One sheet of a servo motor's stator: 360 make a 180 mm stack, so 540,000 a year.

All sizes are from the shaft's axis. The stack, coated outside with epoxy, is shrunk into an aluminium housing bored 124, with 0.1 mm grip; the epoxy cures at 150 °C, before the housing cools. A rotor 74 across turns inside and wants a 0.5 mm gap. It has six poles, each 48° wide, that put 0.7 T into the gap; at 3,000 rpm the field changes at 150 Hz. Eighteen coils go in, each side filling a slot of its own with 54 wires of 0.8 mm, inside a 0.25 mm liner and behind a 1 mm wedge. The wires are fed in from the bore. A 5 mm dowel, pressed through the housing, reaches in to radius 60 and must find a pocket in some of the sheets. The winding may reach 150 °C.

Half a million sheets a year call for a progressive die, and 150 Hz for thin electrical steel: M400-50A, 0.5 mm, in strip with bonding varnish.

The outside is 124.1 for the grip, the bore 75 for the gap. Warmed together by 70 °C, the aluminium outgrows the steel by that 0.1 mm, so the shrink fit alone would let go near 90 °C. The epoxy sets at 150 °C in the play that the heat opens, and below that the housing grips the stack through it. Eighteen coils make 36 slots. I keep the teeth parallel at 3.5 mm, so the flux density stays even along them: a pitch of 6.5 mm at the bore gives 0.7 × 6.5 / 3.5 = 1.3 T. The slots run from radius 38.5 to 54, about 70 mm² each, for 27 mm² of copper plus enamel, liner and wedge. A 2 mm mouth lets the 0.8 wires in and leaves lips to hold the wedge.

Behind the slots 8 mm remain for half a pole's flux, at 1.4 T. Each sheet has one notch, 5.1 wide, down to radius 59.9; the steel there reaches 1.9 T. Sheets at the dowel lie with it up, the rest with it turned away, so one die serves all.

CAD program (build123d, mm):

```python
"""Stator lamination."""

import math
from build123d import *

STATOR_GRIP = 0.1  # shrunk and bonded hot, so that the housing still grips the stack when the motor is warm
FRAME = 140
STATOR_D = 124
STATOR_BORE = 75
SHEET_T = 0.5
SLOTS = 36
TOOTH_W = 3.5
SLOT_MOUTH = 2
SLOT_TOP = 38.5
SLOT_FLOOR = 54
SLOT_R = 1
SLOT_ANGLE = 360 / SLOTS
DOWEL_D = 5
DOWEL_L = 10
DOWEL_PLAY = 0.1
NOTCH_FLOOR = FRAME / 2 - DOWEL_L - DOWEL_PLAY


def slot_half_width(radius, inset=0):
    """The slots lie between parallel teeth."""
    half = math.radians(SLOT_ANGLE / 2)
    return radius * math.tan(half) - (TOOTH_W / 2 + inset) / math.cos(half)


def slot_sketch(inset=0, top=SLOT_TOP):
    floor = SLOT_FLOOR - inset
    with BuildSketch() as slot:
        Polygon(*[(r, side * slot_half_width(r, inset)) for r, side in ((top, -1), (floor, -1), (floor, 1), (top, 1))], align=None)
        fillet(slot.vertices().group_by(Axis.X)[-1], SLOT_R - inset)
    return slot.sketch


slot = slot_sketch()
with BuildPart() as lamination:
    with BuildSketch():
        Circle((STATOR_D + STATOR_GRIP) / 2)
        Circle(STATOR_BORE / 2, mode=Mode.SUBTRACT)
        with PolarLocations(0, SLOTS):
            add(slot, mode=Mode.SUBTRACT)
        with PolarLocations(SLOT_TOP, SLOTS):
            Rectangle(4, SLOT_MOUTH, mode=Mode.SUBTRACT)
        with Locations((NOTCH_FLOOR, 0)):
            Rectangle(DOWEL_D, DOWEL_D + DOWEL_PLAY, align=(Align.MIN, Align.CENTER), mode=Mode.SUBTRACT)
    extrude(amount=SHEET_T)

result = lamination.part
```
